The drone's landing legs are tied in pairs by a cross brace. At each crossing, two half-shells grip both tubes from opposite sides. Please design one half.

Datum is the point where the tubes' axes cross; both axes lie in the joint plane between the halves.

- Leg: 28 mm aluminium tube, 1.5 mm wall, running through. Its upper part leans inboard from square to the brace, by 6.65° on the front legs and 5.74° on the rear ones. The same half serves both.
- Brace: 20 mm tube, 1.5 mm wall, level. It starts 17 mm inboard of the datum and runs inboard.

A hard, skidding landing puts about 300 N along the brace, either way. The leg can't be drilled here, but the brace can. Mud, rain and spray are normal. Four of this half go into each aircraft, so 120,000 a year.

The half-shell is two half-sleeves joined as a tee, moulded in PA6-GF30, which resists creep under bolts better than unfilled nylon. The mould opens square to the joint plane, so the sleeves need no slides.

The leg sleeve is 3 mm thick and reaches 30 mm each way from the crossing. Its bore lies at 6.2°, between the two leans, and flares by 0.5° toward both ends to take either. The brace sleeve is 2.5 mm thick and reaches 58 mm. A 3.2 mm web ties them and spreads the bolts' pull, with 1.5 mm radii where it meets the sleeves.

The sleeves close round the leg, so they take the brace's push and pull by their shape. Only sliding along the leg and turning on it are left to friction; of the 300 N, at most 300 × sin 6.65° = 35 N acts along the leg. Two M4 bolts sit close to it, one above and one below the brace. Each half stops 0.3 mm short of the joint plane, so the bolts squeeze the tubes before the halves touch.

A third M4 bolt passes through the brace 50 mm from the crossing. At 300 N it presses the tube's walls with only 300 / (2 × 4 × 1.5) = 25 MPa.

The model, in build123d:

```python
"""Brace clamp A. Half of the tee that grips leg and brace; three bolts draw two halves together."""

import math
from collections import defaultdict
from build123d import *

LEG_D = 28
SPLAY = 6.7
BRACE_D = 20
BRACE_BOLT = 50
CLAMP_BOLTS = [(25, 26), (19.5, -25)]
CLAMP_SEAT = 6.5
BRACE_SEAT = 13.5
WALL_R = 1.5
ADD = Mode.ADD
CUT = Mode.SUBTRACT
ASIDE = Mode.PRIVATE
HERE = Location()
FACING = Plane.XZ.location
X = Vector(1, 0, 0)
Z = Vector(0, 0, 1)


def sin(angle):
    return math.sin(math.radians(angle))


def cos(angle):
    return math.cos(math.radians(angle))


def tan(angle):
    return math.tan(math.radians(angle))


def point(frame, *xyz):
    return (frame * Pos(*xyz)).position


def way(frame, direction):
    return point(frame, *direction) - frame.position


def aimed(origin, z_dir, x_dir=None):
    return Plane(origin=origin, x_dir=x_dir, z_dir=z_dir).location


def about_x(half):
    """An outline from its half on one side of the x axis."""
    return half + [(p[0], -p[1], *p[2:]) for p in half[::-1] if p[1]]


def corners(points):
    """Each corner of an outline, with its radius and the directions to its two neighbours."""
    spots = [Vector(*p[:2]) for p in points]
    return [(b, p[2] if len(p) > 2 else 0, (a - b).normalized(), (c - b).normalized())
            for p, a, b, c in zip(points, spots[-1:] + spots, spots, spots[1:] + spots)]


def sketch(points):
    """The face inside corners (x, y) or (x, y, radius)."""
    turns, edges = [], []
    for at, r, u, v in corners(points):
        half = u.get_angle(v) / 2
        turns.append((at + u * (r / tan(half)), at + (u + v).normalized() * (r / sin(half) - r), at + v * (r / tan(half))) if r else (at,))
    for turn, following in zip(turns, turns[1:] + turns):
        if len(turn) > 1:
            edges.append(Edge.make_three_point_arc(*turn))
        if (turn[-1] - following[0]).length > 1e-6:
            edges.append(Edge.make_line(turn[-1], following[0]))
    return Face(Wire(edges))


def inset(points, by):
    """The same outline, moved inward."""
    sense = math.copysign(1, sum(a[0] * b[1] - a[1] * b[0] for a, b in zip(points, points[1:] + points)))
    moved = []
    for at, r, u, v in corners(points):
        bend = sense * v.cross(u).Z
        at += (u + v) * (by / bend)
        moved.append((at.X, at.Y, max(r - by * math.copysign(1, bend), 0.3) if r else 0))
    return moved


def pad(points, z0, z1, draft=0, at=HERE, mode=ADD, shift=(0, 0)):
    """An outline drawn out from z0 to z1, narrowing by the draft."""
    first = at * Pos(0, 0, z0) * sketch(points)
    if not draft:
        return extrude(first, z1 - z0, dir=way(at, Z), mode=mode)
    return loft([first, at * Pos(*shift, z1) * sketch(inset(points, abs(z1 - z0) * tan(draft)))], ruled=True, mode=mode)


def spun(profile, at=HERE, mode=ADD):
    """A profile of (radius, z) corners, revolved about z."""
    return revolve(at * FACING * sketch(profile), Axis(at.position, way(at, Z)), mode=mode)


def post(d, z0, z1, draft=0, at=HERE, mode=ADD, spots=((0, 0),)):
    """Round bosses or holes, d across at z0."""
    top = d / 2 - abs(z1 - z0) * tan(draft)
    one = spun([(0, z0), (d / 2, z0), (top, z1), (0, z1)], mode=ASIDE)
    return pattern(one, [at * Pos(*spot) for spot in spots], mode)


def pattern(shape, places, mode=ADD):
    copies = [place * solid for place in places for solid in shape.solids()]
    return Part(copies) if mode == ASIDE else add(copies, mode=mode)


def inside_corners(body):
    """The edges at which two of a body's faces meet in a sharp hollow."""
    normals = defaultdict(list)
    for face in body.faces():
        for edge in face.edges():
            normals[edge] += [face.normal_at(edge @ 0.5)] if edge.length > 1e-4 else []
    return [edge for edge, n in normals.items() if len(n) == 2 and n[0].get_angle(n[1]) > 10 and body.is_inside(edge @ 0.5 + (n[0] - n[1]).normalized() * 0.3)]


def round_corners(piece, radius, where=lambda middle: True):
    """Fillets the inside corners of a piece that is being built, or those whose middle passes the test."""
    fillet([edge for edge in inside_corners(piece.solid()) if where(edge @ 0.5)], radius)


def clamp_axes(hand):
    return aimed((0, 0, 0), (hand * sin(SPLAY - 0.5), cos(SPLAY - 0.5), 0), -Z), aimed((0, 0, 0), X * hand, -Z)


def clamp_room(hand):
    leg, brace = clamp_axes(hand)
    with BuildPart() as room:
        spun(about_x([(LEG_D / 2, 5), (LEG_D / 2 + 0.25, 33), (0, 33)]), leg)
        post(BRACE_D + 0.04, 0, 62, at=brace)
    return room.part


hand = 1

leg, brace = clamp_axes(hand)
bolts = [(hand * x, y) for x, y in CLAMP_BOLTS]
with BuildPart() as clamp:
    spun(about_x([(LEG_D / 2 + 3, 29), (LEG_D / 2 - 1, 30.5), (0, 30.5)]), leg)
    spun([(0, 0), (BRACE_D / 2 + 2.5, 0), (BRACE_D / 2 + 2.5, 57), (BRACE_D / 2 - 1, 58.5), (0, 58.5)], brace)
    pad([(hand * x, y, r) for x, y, r in [(8, 25, 0), (27, 36, 6), (46, 5, 0), (46, -7, 0), (20, -35, 6), (4, -24, 0)]], 0, 3.5, 2)
    split(bisect_by=Plane.XY.offset(0.3), keep=Keep.TOP)
    round_corners(clamp, WALL_R, lambda p: p.Z > 3)  # on the web and between the sleeves
    post(9.4, 1, CLAMP_SEAT, 2, spots=bolts)
    post(10, 1, BRACE_SEAT, 2, spots=[(hand * BRACE_BOLT, 0)])
    add(clamp_room(hand), mode=CUT)
    post(4.5, BRACE_SEAT, 0, -0.6, mode=CUT, spots=[*bolts, (hand * BRACE_BOLT, 0)])

result = clamp.part
```
